I need the sheet for a servo motor's stator stack, 73.5 mm long. All positions are from the shaft's axis, with 0° at the locating dowel.

Inside runs a ten-pole magnet rotor, 41 mm over its band, at 4,380 rpm. Outside, the stack is shrunk and bonded into an aluminium bore of 76 JS7, and a radial 3 mm dowel reaches in to a radius of 36 mm. On each end sits a plastic insulator with three 2 mm pegs at a radius of 34.6 mm, at 60°, 180° and 300°.

The winding is three-phase, one coil of 29 turns of 0.71 mm wire on each tooth, laid by a needle that needs a free lane of 2.4 mm. The motor gives 1.9 N m continuously and 5.7 N m at peak, without a fan. We build 5,000 motors a year.

Ten poles at 4,380 rpm magnetise the iron at 365 Hz. Eddy loss grows with the square of thickness, so 0.5 mm sheet would have twice that of 0.35 mm; I take M270-35A at 0.35 mm, 210 to a stack. A million a year pays for a progressive die.

Twelve teeth suit ten poles and three phases. Each is 6 mm wide with parallel sides, so the coils lie flat, and the slot mouths are 2.4 mm for the needle. The bore is 42 mm, which leaves 0.5 mm to the rotor's band. A tooth's flux splits two ways behind it, so the yoke can be thinner than the tooth: 3.9 mm at the slots.

The outside is 76.09 mm, for the shrink fit. The peg holes, 2.1 mm, and the dowel's notch, 3.1 mm wide, all lie behind the middle of a tooth, where the flux parts and the iron is missed least.

The model, in build123d:

```python
"""Stator lamination."""

import math
from build123d import *

DOWEL_D = 3
GLUE_GAP = 0.1
STATOR_D = 76
SLOTS = 12
STATOR_BORE = 42
SHRINK_FIT = 0.09
LAMINATION_T = 0.35
TOOTH_W, SHOE_R, YOKE_R, SLOT_MOUTH, SLOT_CORNER = 6, 22.4, 33, 2.4, 0.8
PEGS = 3
PEG_START = 60
PEG_R = 34.6
PEG_D = 2
INSULATOR_D = 71.6


def turned(point, angle):
    c, s = math.cos(math.radians(angle)), math.sin(math.radians(angle))
    return (point[0] * c - point[1] * s, point[0] * s + point[1] * c)


def around(point, count, start=0):
    return [turned(point, start + 360 * k / count) for k in range(count)]


PEG_PLACES = around((PEG_R, 0), PEGS, PEG_START)


def slot_corners(inset=0):
    """The five corners of a slot that lies along x: shoe, yoke, apex, yoke, shoe."""
    half = 180 / SLOTS
    side = [turned((r, TOOTH_W / 2 + inset), -half) for r in (SHOE_R + inset, YOKE_R - inset)]
    return [*side, ((YOKE_R - inset) / math.cos(math.radians(half)), 0), *[(x, -y) for x, y in reversed(side)]]


def slot_outline(inset=0, mouth=SLOT_MOUTH):
    with BuildSketch() as slot:
        Polygon(((SHOE_R + inset) / math.cos(math.pi / SLOTS), 0), *slot_corners(inset), align=None)
        fillet([v for v in slot.vertices() if abs(v.Y) > 1 or v.X > YOKE_R], SLOT_CORNER - inset)
        with Locations((SHOE_R - 0.5, 0)):
            Rectangle(4, mouth)
    return slot.sketch


def slotted_disc(outside, bore):
    with BuildSketch() as disc:
        Circle(outside / 2)
        Circle(bore / 2, mode=Mode.SUBTRACT)
        with PolarLocations(0, SLOTS, 180 / SLOTS):
            add(slot_outline(), mode=Mode.SUBTRACT)
    return disc.sketch


def dowel_notch():
    """Runs along the back of one tooth, as deep as the insulator's rim, so that the dowel passes both."""
    with BuildSketch() as notch:
        with Locations((INSULATOR_D / 2, 0)):
            RectangleRounded(DOWEL_D, DOWEL_D + GLUE_GAP, 0.3, align=(Align.MIN, Align.CENTER))
    return notch.sketch


with BuildPart() as lamination:
    with BuildSketch():
        add(slotted_disc(STATOR_D + SHRINK_FIT, STATOR_BORE))
        with Locations(*PEG_PLACES):
            Circle((PEG_D + GLUE_GAP) / 2, mode=Mode.SUBTRACT)
        add(dowel_notch(), mode=Mode.SUBTRACT)
    extrude(amount=LAMINATION_T)

result = lamination.part
```
